The door of a cooking chamber has a window, and its glass must not touch the steel. Design the piece between them.

- Door sheet: opening 371 x 494 mm, corner radius 50 mm.
- Pane: tempered glass, 391 x 514 x 4 mm, corner radius 60 mm, 2 kg, centred on the opening.
- The pane's inner face must lie 6 mm behind the sheet's inner face, where a glazing strip presses on it.
- The piece holds the pane to the sheet and carries its weight when the door swings.
- Steam, hot oil splashes and detergent reach its edge.
- Nothing may show inside the opening, or form a gap where grease collects.
- 400 a year.

The glass takes 4 of the 6 mm, which leaves 2 mm for the gasket. Silicone stands steam, oil and detergent, and is soft enough to even out the sheet.

The ring fills the whole lap. Outside it follows the pane, 391 x 514 mm with 60 mm corners; inside it ends flush with the opening, at 50 mm corners. So the band is 10 mm wide, and no groove is left at the edge.

That gives about 168 cm² to glue on each face. The pane's 20 N loads it with only 1.2 kPa.

A rule die cuts the ring in one piece from sheet. Strips would be cheaper in material, but their joints would leak at the corners.

The model, in build123d:

```python
"""Chamber gasket."""

from collections import namedtuple
from build123d import *

class Span(namedtuple("Span", "lo hi")):
    """From one coordinate to another."""

    mid = property(lambda self: (self.lo + self.hi) / 2)
    size = property(lambda self: self.hi - self.lo)

    def grown(self, by):
        return Span(self.lo - by, self.hi + by)


WINDOW_X, WINDOW_Z, WINDOW_R = Span(118, 489), Span(717, 1211), 50
GASKET = 2
PANE_LAP = 10
CUT = Mode.SUBTRACT
WINDOW = (WINDOW_X, WINDOW_Z, WINDOW_R)
window = WINDOW
border = 0

(w, h), r = (window[0].size, window[1].size), window[2]
with BuildPart() as part:
    with BuildSketch():
        RectangleRounded(w + 2 * PANE_LAP, h + 2 * PANE_LAP, r + PANE_LAP)
        RectangleRounded(w - 2 * border, h - 2 * border, r - border / 2, mode=CUT)
    extrude(amount=-GASKET)

result = part.part
```
